A 6.96 mm hardened rod passes from an air chamber at 7 bar into a greased, open guide above it, and needs a bearing and a seal there. Take the chamber's ceiling as Z 0, with Z up. The ceiling is 2.5 mm thick and has a 10 H7 hole. The rod strokes 5 mm; at its lowest its full diameter ends at Z 1.9, and the head above it comes down to Z 2.7. Allow 400 N sideways on the rod. A closing spring, 12.4 mm inside, stands against the ceiling round the same axis and needs centring. The piston's 11.8 mm hub must be stopped at Z -7.8, where it arrives with about 180 N. We build 1,500 a year, greased for life.

Bearing, seal housing, spring guide and stop all lie on one axis, so one turned piece does the lot. Phosphor bronze runs well on a hardened rod.

The body is 12 mm across, 0.2 mm clear of the spring all round, and 7.8 mm long, so its lower face is the stop. Its shoulder rests on the ceiling, and both the air and the piston push it that way. Above it, a seat of 10.03 mm js6 presses into the hole and ends 0.1 mm below the guide floor. It goes in with retaining compound, which seals the seat: so short a press fit may let air past if it is dry.

The groove for a 6.8 x 1.5 O-ring is 2 mm wide and starts 1 mm from the stop face; it squeezes the ring by about a tenth. That leaves one long land above it, of which 6.7 mm bears on the rod: 400 / (6.7 x 6.96) = 9 MPa. Seat, 7 mm bore and groove are cut in one chucking, so they run true.

The model, in CadQuery:

```python
"""Rod bush. The origin is the middle of the stop face, which is Z -7.8 in the brief.

FLOOR_Z, SEAT_Z and STOP_Z are heights above the gripper's base; the ceiling, Z 0 in the brief, is at SEAT_Z."""

import cadquery as cq

LEAD = 0.3  # lead-in chamfers
FLOOR_Z = 34
FREE_PLAY = 0.1  # on faces that carry nothing
SEAT_Z = 31.5
ROD_HOLE, ROD_D = 7, 6.96
GLAND_W = 2
ROD_GLAND = 1.34
BUSH_SEAT, BUSH_PRESS = 10, 0.03  # H7, and js6 on the bush's size
BUSH_D, BUSH_LAND, STOP_Z = 12, 1, 23.7
BUSH_L = FLOOR_Z - FREE_PLAY - STOP_Z

gland = cq.Workplane("XY", origin=(0, 0, BUSH_LAND)).circle(ROD_D / 2 + ROD_GLAND).extrude(GLAND_W)

bush = (
    cq.Workplane("XY")
    .circle(BUSH_D / 2)
    .extrude(SEAT_Z - STOP_Z)
    .union(cq.Workplane("XY").circle((BUSH_SEAT + BUSH_PRESS) / 2).extrude(BUSH_L))
    .faces(">Z")
    .workplane(origin=(0, 0, 0))
    .hole(ROD_HOLE)
    .faces("<Z or >Z")
    .edges()
    .chamfer(LEAD)
    .cut(gland)
)

result = bush
```
